Behind the encoder of a servo motor the casing is open, and this lid closes it. Heights count from the joint face, positive into the casing.

- Opening: 86 mm bore, 6 mm deep.
- M3 threads, 6.5 mm deep, at (±43.2, ±16).
- The encoder, 50 mm in diameter, ends at +2 mm.
- The joint must keep out dust and dripping water (IP51) at about 100 °C.
- A rating label of 60 x 36 mm needs a flat outer face.
- Service staff must be able to lift the lid off its seal without damaging the joint.
- The motor may extend 26 mm behind this joint.
- 6,000 a year.

The lid carries no load, so the plate is only 3 mm thick, die cast in A380 with the spigot turned afterwards.

The spigot is 85.94 mm in diameter and 5.5 mm long. Its groove is 1.15 mm deep to the bore, which squeezes a 1.5 mm O-ring by 23%. Inside, the casting is hollowed to 0.5 mm below the joint face, leaving 2.5 mm of floor and 2.5 mm of air behind the encoder.

The screws lie outside the spigot, so their holes need no seals. An 89.5 mm disc would not cover them. Two side lobes therefore widen the plate to 95.2 mm. The screws are countersunk, which keeps the back flat for the label.

An O-ring holds a lid firmly once it has been warm. Two notches in the rim, 9 mm wide and 1.4 mm deep, take a blade.

CAD program (CadQuery, mm):

```python
"""Encoder cover."""

from math import radians, tan
import cadquery as cq

STOCK, DRAFT, CORE_DRAFT = 0.5, 1.5, 3  # machining stock, outer and inner draft of the die castings
SPIGOT_WALL = 3.5
SPIGOT_PLAY = 0.06
CORNER_R = 0.5
M3_CLEAR = 3.4
GROOVE_W = 2.1
GROOVE_DEPTH = 1.15
GROOVE_AT = 2.2
CHAMBER_D = 86
COVER, COVER_LOBE, COVER_D, COVER_T, COVER_SPIGOT_L, COVER_SCREW = 95.2, 40.6, 89.5, 3, 5.5, (43.2, 16)
COVER_SINK = 6.72  # for ISO 10642 M3
PRY_W, PRY_FROM, PRY_H = 9, 44.6, 1.4  # two notches take a blade that lifts the cover off its O-ring


def corners(x, y):
    return [(x, y), (-x, y), (-x, -y), (x, -y)]


def outline(points):
    """A sketch through corners (x, y) or (x, y, radius)."""
    sketch = cq.Sketch().polygon([p[:2] for p in points] + [points[0][:2]])
    for p in points:
        if len(p) > 2:
            sketch = sketch.reset().vertices(cq.selectors.NearestToPointSelector((p[0], p[1], 0))).fillet(p[2])
    return sketch.reset()


def turned(points):
    """A solid of corners (r, z) revolved about z."""
    return cq.Workplane("XZ").placeSketch(outline(points)).revolve(360, (0, 0, 0), (0, 1, 0))


def drafted(depth, angle=CORE_DRAFT):
    return abs(depth) * tan(radians(angle))


def spigot_contour(seat, face, way, length, rim):
    """A centring spigot that stands on the joint face, from its bore over its lead-in to the rim of that face."""
    r, end = (seat - SPIGOT_PLAY) / 2, face + way * length
    return [(r - SPIGOT_WALL - 1, end), (r - 0.5, end), (r, end - way * 1), (r, face, CORNER_R), (rim, face)]


def ring_groove(seat, face, way):
    """Root radius and the two flanks of a spigot's O-ring groove."""
    return seat / 2 - GROOVE_DEPTH, *sorted((face + way * GROOVE_AT, face + way * (GROOVE_AT + GROOVE_W)))


def groove_ring(root, z0, z1, out):
    return turned([(root, z0), (root + out, z0), (root + out, z1), (root, z1)])


COVER_SPIGOT, COVER_GROOVE = spigot_contour(CHAMBER_D, 0, 1, COVER_SPIGOT_L, COVER / 2 + 5), ring_groove(CHAMBER_D, -0.7, 1)


def rounded_rect(width, height, radius):
    return cq.Sketch().rect(width, height).vertices().fillet(radius).reset()


def cored_pocket(size, depth, draft):
    """The steel that forms a hollow, standing on z = 0."""
    inset = drafted(depth, draft)
    foot = rounded_rect(*size, 2)
    end = rounded_rect(*(v - 2 * inset for v in size), 2 - inset)
    return (
        cq.Workplane("XY")
        .placeSketch(foot, end.moved(cq.Location(cq.Vector(0, 0, depth))))
        .loft(ruled=True)
        .faces(">Z")
        .edges()
        .fillet(0.8)
    )


def facing_back(z):
    return cq.Workplane(cq.Plane(origin=(0, 0, z), xDir=(1, 0, 0), normal=(0, 0, -1)))


def pry_notches():
    """The steel that forms them, hanging from the joint face."""
    length = 2 * (COVER / 2 - PRY_FROM)
    notch = cored_pocket((length, PRY_W), PRY_H + STOCK, CORE_DRAFT).rotate((0, 0, 0), (1, 0, 0), 180)
    return [notch.translate((x, 0, STOCK)) for x in (COVER / 2, -COVER / 2)]


def cover_casting():
    r, top = CHAMBER_D / 2, COVER_SPIGOT_L + STOCK
    # the corners where the lobes leave the disc lie inside the lobes' own rounded corners
    inner = COVER / 2 - 5
    plate = (
        rounded_rect(COVER, COVER_LOBE, 4.5)
        .circle(COVER_D / 2)
        .clean()
        .reset()
        .vertices(cq.selectors.BoxSelector((-inner, -COVER_LOBE, -1), (inner, COVER_LOBE, 1)))
        .fillet(3)
        .reset()
    )
    casting = (
        facing_back(STOCK)
        .placeSketch(plate)
        .extrude(COVER_T + STOCK, taper=CORE_DRAFT)
        .faces(cq.selectors.DirectionMinMaxSelector(cq.Vector(0, 0, 1), False))
        .edges()
        .fillet(0.8)
    )
    casting = casting.union(turned([(0, STOCK), (r + STOCK + drafted(top, DRAFT), STOCK), (r + STOCK, top), (0, top)]))
    casting = (
        casting.edges("%CIRCLE")
        .filter(lambda e: abs(e.Center().z - STOCK) < 0.01 and r < e.radius() < COVER_D / 2 - 1)
        .fillet(0.8)
    )
    casting = casting.cut(turned([(0, top), (r - SPIGOT_WALL, top), (r - SPIGOT_WALL - drafted(top), -0.5, 1), (0, -0.5)]))
    for notch in pry_notches():
        casting = casting.cut(notch)
    return casting


cover = (
    cover_casting()
    .cut(turned(COVER_SPIGOT + [(COVER_SPIGOT[-1][0], COVER_SPIGOT_L + 2), (COVER_SPIGOT[0][0], COVER_SPIGOT_L + 2)]))
    .cut(groove_ring(*COVER_GROOVE, 2))
)
cover = (
    facing_back(-COVER_T)
    .add(cover)
    .pushPoints(corners(*COVER_SCREW))
    .cskHole(M3_CLEAR, COVER_SINK, 90, COVER_T)
)

result = cover
```
